Inside a 24 V wheelchair motor, this piece carries two brass brush holders and keeps them insulated from each other and from the housing, at up to 27 A, in warmth and carbon dust. With the motor axis as centre and x through both brushes, each holder is riveted at x = 21 and 31 mm, y = ±7.8 mm, on both sides of the axis, with 2 mm rivets that grip 2 mm in all, 0.5 mm of it brass; M3 bosses stand at y = ±30 mm, M5 bolts pass 35.5 mm out at -45° and 135°, and the 28 mm commutator turns in the middle. The housing's bore is 82 mm, and at -122° a rubber lead grommet 14 mm wide stands 1.5 mm into it and should fix the angle between plate and housing; 10,000 plates are needed a year.

The plate must insulate and keep its shape beside warm brushes, so it is phenolic, pressed in a shut mould. A thermoplastic could creep under the rivets and let the holders tilt.

It is a flat ring 1.5 mm thick, as the rivets ask. The 32 mm hole clears the commutator by 2 mm all round. The outside is 78 mm across, so it passes the grommet's inner face by 0.5 mm.

Two ears reach out to a radius of 40.5 mm, with 14.3 mm between them. They take the grommet between them, which sets the brushes' angle to the housing without a separate pin.

Two notches, 8 mm wide and open at the rim, let the M5 bolts through. The eight rivet holes are 2.1 mm and the two screw holes 3.4 mm. All openings run straight through, so the mould needs no slides.

The part in FreeCAD (millimetres):

```python
"""Brush plate."""

import math
import FreeCAD as App
import Part
from FreeCAD import Vector

CLEARANCE = {3: 3.4, 4: 4.5, 5: 5.5, 6: 6.6, 8: 9}  # holes for screws
MOTOR_R = 45
TIE_R = 35.5
TIE_ANGLES = (112, 292)
BRUSH_ANGLE = 157
BRUSH_PLATE_T = 1.5
BRUSH_PLATE_R = (16, 39)
BRUSH_SCREW_R = 30
BRUSH_EAR_R, BRUSH_EAR_W = 40.5, 4  # two ears take the grommet between them and so clock the magnets to the brushes
RIVET_HOLE = 2.1
RIVET_X = (21, 31)
RIVET_Y = 7.8
GROMMET_ANGLE = 35
NOTCH_W = 10
GROMMET_LIP = 2

ORIGIN = Vector(0, 0, 0)
Z = Vector(0, 0, 1)


def polar(r, angle, centre=(0, 0)):
    return (centre[0] + r * math.cos(math.radians(angle)), centre[1] + r * math.sin(math.radians(angle)))


RIVETS = [(x, side * RIVET_Y) for x in RIVET_X for side in (1, -1)]


def drill(places, d, z0, z1):
    return [Part.makeCylinder(d / 2, abs(z1 - z0), Vector(x, y, min(z0, z1))) for x, y in places]


def spokes(angles, r0, r1, width, height):
    r = width / 2
    a, b = Vector(r0 + r, -r, 0), Vector(r1 - r, -r, 0)
    c, d = Vector(r1 - r, r, 0), Vector(r0 + r, r, 0)
    outline = Part.Wire([
        Part.LineSegment(a, b).toShape(),
        Part.Arc(b, Vector(r1, 0, 0), c).toShape(),
        Part.LineSegment(c, d).toShape(),
        Part.Arc(d, Vector(r0, 0, 0), a).toShape(),
    ])
    slot = Part.Face(outline).extrude(Vector(0, 0, height))
    return [slot.rotated(ORIGIN, Z, angle) for angle in angles]


BRUSH_PLATE_HOLES = [([(side * x, y) for x, y in RIVETS for side in (1, -1)], RIVET_HOLE), ([(0, BRUSH_SCREW_R), (0, -BRUSH_SCREW_R)], CLEARANCE[3])]

ears = []
for side in (1, -1):
    y = side * (NOTCH_W / 2 + GROMMET_LIP + 0.15 + BRUSH_EAR_W / 2)
    corner = Vector(BRUSH_PLATE_R[1] - 1.5 * BRUSH_EAR_W, y - BRUSH_EAR_W / 2, 0)
    ear = Part.makeBox(3 * BRUSH_EAR_W, BRUSH_EAR_W, BRUSH_PLATE_T, corner)
    ear = ear.common(Part.makeCylinder(BRUSH_EAR_R, BRUSH_PLATE_T))
    ears.append(ear.rotated(ORIGIN, Z, GROMMET_ANGLE - BRUSH_ANGLE))

# the seam of the rim is turned into a through-bolt slot, which removes it
disc = Part.makeCylinder(BRUSH_PLATE_R[1], BRUSH_PLATE_T).rotated(ORIGIN, Z, TIE_ANGLES[0] - BRUSH_ANGLE)
plate = disc.multiFuse(ears)

cuts = [Part.makeCylinder(BRUSH_PLATE_R[0], BRUSH_PLATE_T)]
cuts += spokes([a - BRUSH_ANGLE for a in TIE_ANGLES], TIE_R - 4, MOTOR_R, 8, BRUSH_PLATE_T)  # the through-bolts pass here
for places, d in BRUSH_PLATE_HOLES:
    cuts += drill(places, d, 0, BRUSH_PLATE_T)

result = plate.cut(cuts).removeSplitter()
Part.show(result)
```
